The bed carries a microscope's moving stage plate and is itself lifted for focusing. x is right and y back from the optical axis, z up from the bench at parked height.

- Support: a shelf with its top at z = 131.5, reaching x = ±30.5 and y = 21 to 47.
- Aluminium stage plate: slides 20 mm forward and 1 mm back. Its guide is 84 mm wide at z = 139 and narrows downward with 76° flanks. The left flank is a gib, set up by screws in the plate.
- A 3 mm pin in the plate at x = -28, y = 0 reaches down to z = 132 and must end that travel.
- The plate's right edge is at x = 62.5, its underside at z = 132 and its top at z = 149. It has a 1 mm scale there, from y = -51 back, to be read to 0.1 mm.
- A condenser 36 mm across rises on the axis to z = 137.5, and tapers above.
- A rack 3.5 mm thick is fixed underneath, from x = 31.5 outward.
- Load: a hand's 10 N at y = -74, and 15 N of stage.
- 20,000 a year, greased, used indoors.

An aluminium plate would gall on an aluminium bed, so the bed is die-cast in zinc. The dovetail is milled afterwards, because cast faces have draft and can't guide.

The bed is 7.5 mm thick and 100 mm long. A 40 mm hole lets the condenser through with about 1.6 mm to spare all round. Pockets in the top leave a 3 mm floor and save weight. Beside the hole, ribs 21 mm wide in total keep the full height. With the plate fully forward they see (10 x 74 + 15 x 20)/(21 x 7.5²/6) = 5 MPa.

A slot 4 mm wide in the floor lets the 3 mm pin travel 21 mm and no more.

On the right an arm passes below the plate and ends in a post level with the plate's top. Its eleven engraved lines, 0.9 mm apart, form a vernier that reads 0.1 mm. Guide and vernier are cut in one set-up.

Four M4 threads take screws from the shelf, and two M3 threads hold the rack.

The model, in build123d:

```python
"""Stage bed."""

from collections import namedtuple
from math import radians, tan
from build123d import *

X, Y, Z = Vector(1, 0, 0), Vector(0, 1, 0), Vector(0, 0, 1)
CUT = Mode.SUBTRACT
Drill = namedtuple("Drill", "at way d depth kind sink", defaults=("", 0))  # kind: "tap" or "ream"
Dovetail = namedtuple("Dovetail", "middle half wide narrow side flank", defaults=(1, 76))  # half width at the level "wide"; side: where its gib lies
PITCH = {2: 0.4, 2.5: 0.45, 3: 0.5, 4: 0.7, 5: 0.8, 20: 0.75, 25: 0.75}
STOCK = 0.5
GIB_T = 2
FILM = 0.005
SHELF_Z = 125.5
STAGE_W = 62.5
STAGE_FRONT = -54
STAGE_TOP = 149
BED_Z = 131.5
BED_REAR = 46
Y_TRAVEL = (-20, 1)
Y_WAY = Dovetail(0, 42, 139, BED_Z, -1)
Y_PIN = (-28, 0)
TICK = 0.15  # depth of the engraving
VERNIER, TICK_L = ((64.2, -50), Y * 0.9, 11), 3.5


def mating(holes, grip, d, depth):
    """The tapped holes behind clearance holes."""
    return [Drill(Vector(h.at) + h.way * grip, h.way, d, depth, "tap") for h in holes]


def half_width(way, level):
    return way.half - abs(level - way.wide) / tan(radians(way.flank))


def on(hole, sunk=0):
    """The place of a screw in a hole."""
    return Plane(Vector(hole.at) + hole.way * sunk, z_dir=-hole.way).location


BED_BOLTS = [Drill((x, y, SHELF_Z), Z, 4.5, 7) for x in (-25, 25) for y in (27, 39)]
Y_RACK_BOLTS = [Drill((36, y, BED_Z - 3.5), Z, 3.4, 5) for y in (7, 33)]
BED_HOLES = mating(BED_BOLTS, BED_Z - SHELF_Z, 4, 9) + mating(Y_RACK_BOLTS, 3.5, 3, 9)


def outline(points):
    """A face within corners (u, v) or rounded corners (u, v, radius)."""
    with BuildSketch() as sketch:
        turning = sum(a[0] * b[1] - a[1] * b[0] for a, b in zip(points, points[1:] + points[:1]))
        Polygon(*[p[:2] for p in (points if turning > 0 else points[::-1])], align=None)
        for u, v, r in (p for p in points if len(p) == 3 and p[2]):
            fillet(sketch.vertices().sort_by_distance((u, v, 0))[0], r)
    return sketch.face()


def prism(points, start, end, plane=Plane.XY, draft=0):
    """An outline extruded from start to end; it narrows by draft."""
    with BuildPart() as part:
        with BuildSketch():
            add(outline(points))
        extrude(amount=abs(end - start), taper=draft)
    return (part.part if end > start else part.part.mirror(Plane.XY)).moved(plane.offset(start).location)


def block(u0, u1, v0, v1, start, end, r=0, draft=0, plane=Plane.XY):
    if draft < 0:  # it widens
        g = -abs(end - start) * tan(radians(draft))
        return block(u0 - g, u1 + g, v0 - g, v1 + g, end, start, r and r + g, -draft, plane)
    return prism([(u0, v0, r), (u1, v0, r), (u1, v1, r), (u0, v1, r)], start, end, plane, draft)


def pocket(u0, u1, v0, v1, start, end, r=3, draft=3):
    """A cored pocket with a rounded floor."""
    with BuildPart() as part:
        add(block(u0, u1, v0, v1, start, end, r, draft))
        fillet(part.edges().group_by(Axis.Z)[-1 if end > start else 0], 1)
    return part.part


def revolved(points):
    with BuildPart() as part:
        with BuildSketch(Plane.XZ):
            add(outline(points))
        revolve(axis=Axis.Z)
    return part.part


def rod(d, start, end, at=(0, 0), draft=0):
    """A cylinder along z, or a cone that narrows from start by draft."""
    return revolved([(0, start), (d / 2, start), (d / 2 - abs(end - start) * tan(radians(draft)), end), (0, end)]).moved(Pos(*at))


def drill(holes):
    cuts = []
    for h in holes:
        pitch = PITCH[h.d] if h.kind == "tap" else 0
        r, deep = (h.d - pitch) / 2, h.depth + 2 * pitch
        mouth = [(h.sink / 2, 1), (h.sink / 2, 0), (r, r - h.sink / 2)] if h.sink else [(h.d / 2, h.d / 5)]
        points = [(0, mouth[0][1]), *mouth, (h.d / 2, -h.depth), (r, -h.depth), (r, -deep), (0, -deep - 0.6 * r)]
        cuts.append(revolved(list(dict.fromkeys(points))).moved(on(h)))
    if cuts:
        add(cuts, mode=CUT)


def dovetail(way, groove=False):
    """Corners (across, level) of a dovetail, or of its groove, which has room for the gib."""
    room = lambda s: groove * (FILM + (GIB_T + 0.1) * (s == way.side))
    return [(way.middle + s * (half_width(way, level) + room(s)), level) for s, level in ((-1, way.wide), (1, way.wide), (1, way.narrow), (-1, way.narrow))]


def slot(a, b, d, start, end, plane=Plane.XY):
    with BuildPart() as part:
        with BuildSketch(plane.offset(start)):
            SlotCenterPoint((Vector(a) + Vector(b)) / 2, b, d)
        extrude(amount=end - start)
    return part.part


def engrave(first, step, count, top=STAGE_TOP):
    plane = Plane((*first, top), Z, Y if step.X else X)
    tick = prism([(-TICK, 0), (TICK, -2 * TICK), (TICK, 2 * TICK)], 0, TICK_L, plane)
    add([tick.moved(Pos(step * k)) for k in range(count)], mode=CUT)


def bed_casting():
    top = Y_WAY.wide + STOCK
    with BuildPart() as part:
        add(block(-Y_WAY.half - STOCK, Y_WAY.half + STOCK, STAGE_FRONT, BED_REAR, BED_Z, top, 0.6, 1.5))
        for x, end, draft in ((34, 126.5, 2), (STAGE_W + 0.5, STAGE_TOP, 1.2)):  # the vernier's arm and post
            add(prism([(x, -53, 1.5), (70.5, -53, 5), (70.5, -37, 5), (x, -37, 1.5)], BED_Z, end, draft=draft))
        add([rod(40, top, BED_Z - 1, draft=3), pocket(36, 62, -50.5, -39.5, 126.5, BED_Z - 2.2, 2)], mode=CUT)
        add([pocket(*size, top, BED_Z + 3, 3, 4) for size in ((-36.5, 36.5, -50, -25), (-18, 18, 24, 42), (23, 32, -21, 20), (-35, -23, -23, 20))], mode=CUT)
    return part.part


with BuildPart() as part:
    add(bed_casting())
    add(block(-50, 50, -60, 60, BED_Z, 145).cut(prism(dovetail(Y_WAY), -60, 60, Plane.XZ)), mode=CUT)
    add(slot(*[(Y_PIN[0], Y_PIN[1] + t + e) for t, e in zip(Y_TRAVEL, (0.5, -0.5))], 4, 130, 140), mode=CUT)
    engrave(*VERNIER)
    drill(BED_HOLES)

result = part.part
```
